- Closes the underside of a small indoor robot's body and carries its circuit board and battery. The payload does not pass through it.
- Datum: plate centre, x forwards, y left.
- Side walls: outer faces 135 mm apart; M3 threads in their lower flanges at x ±60, y ±60.
- End caps: their bottom strips begin at x ±72.3, flush with the plate's underside.
- Circuit board: M3 screws from above at x 2.5 and 46.5, y ±45; its underside is 8 mm above the plate's underside.
- Battery strap: M3 screws from above at x -22.5, y ±48.5. The pack weighs 150 g and pulls with up to 5 N in a hard stop.
- Two bought wire clips at x ±64, y 0, made for 4.8 mm holes in 1.5 mm sheet. Their barbs reach 4.5 mm below the plate's underside.
- The floor is 25.5 mm below; keep 15 mm free.
- Dry rooms. 2,000 a year.

The loads are small, so the wire clips settle the thickness: 1.5 mm. A flat blank of aluminium 5052-H32, laser cut and anodised, needs no bend and no form tool.

It measures 144 x 135 mm, flush with the side walls and 0.3 mm short of each end cap's strip. The corners have 1 mm radii.

Board and strap are screwed from above, so the plate itself should hold their threads. Their six holes are therefore 4.2 mm, for M3 clinch standoffs and clinch nuts pressed into the sheet. The nuts stand 1.5 mm below the plate. The clips' barbs reach lower, 4.5 mm, which leaves 21 mm to the floor. The four wall screws pass upwards through 3.4 mm clearance holes, and the clips get their 4.8 mm holes on the centre line.

The model, in build123d:

```python
"""Floor plate."""

from build123d import *

SHEET = 1.5
BODY_W = 135
LID_L = 144
LID_CORNER = 1
M3_CLEAR, CLINCH_HOLE = 3.4, 4.2
LID_SCREW_X = 60
SCREW_Y = 60
BOARD_X = 24.5
BOARD_L = 52
BOARD_W = 98
BOARD_HOLES = [(BOARD_X + a * (BOARD_L / 2 - 4), b * (BOARD_W / 2 - 4)) for a in (-1, 1) for b in (-1, 1)]
PACK_X = -22.5
PACK = (34, 75, 27)
PAD = (16, 60, 3)
PAD_SQUEEZE = 1
STRAP_PLAY = PAD[2] - PAD_SQUEEZE
STRAP_SCREW_Y = PACK[1] / 2 + STRAP_PLAY + 9
SADDLE_X = 64
SADDLE_HOLE = 4.8
SIDES = (1, -1)

with BuildPart() as plate:
    with BuildSketch():
        RectangleRounded(LID_L, BODY_W, LID_CORNER)
        with GridLocations(2 * LID_SCREW_X, 2 * SCREW_Y, 2, 2):
            Circle(M3_CLEAR / 2, mode=Mode.SUBTRACT)
        with Locations(*BOARD_HOLES, *[(PACK_X, s * STRAP_SCREW_Y) for s in SIDES]):
            Circle(CLINCH_HOLE / 2, mode=Mode.SUBTRACT)
        with GridLocations(2 * SADDLE_X, 0, 2, 1):
            Circle(SADDLE_HOLE / 2, mode=Mode.SUBTRACT)
    extrude(amount=SHEET)

result = plate.part
```
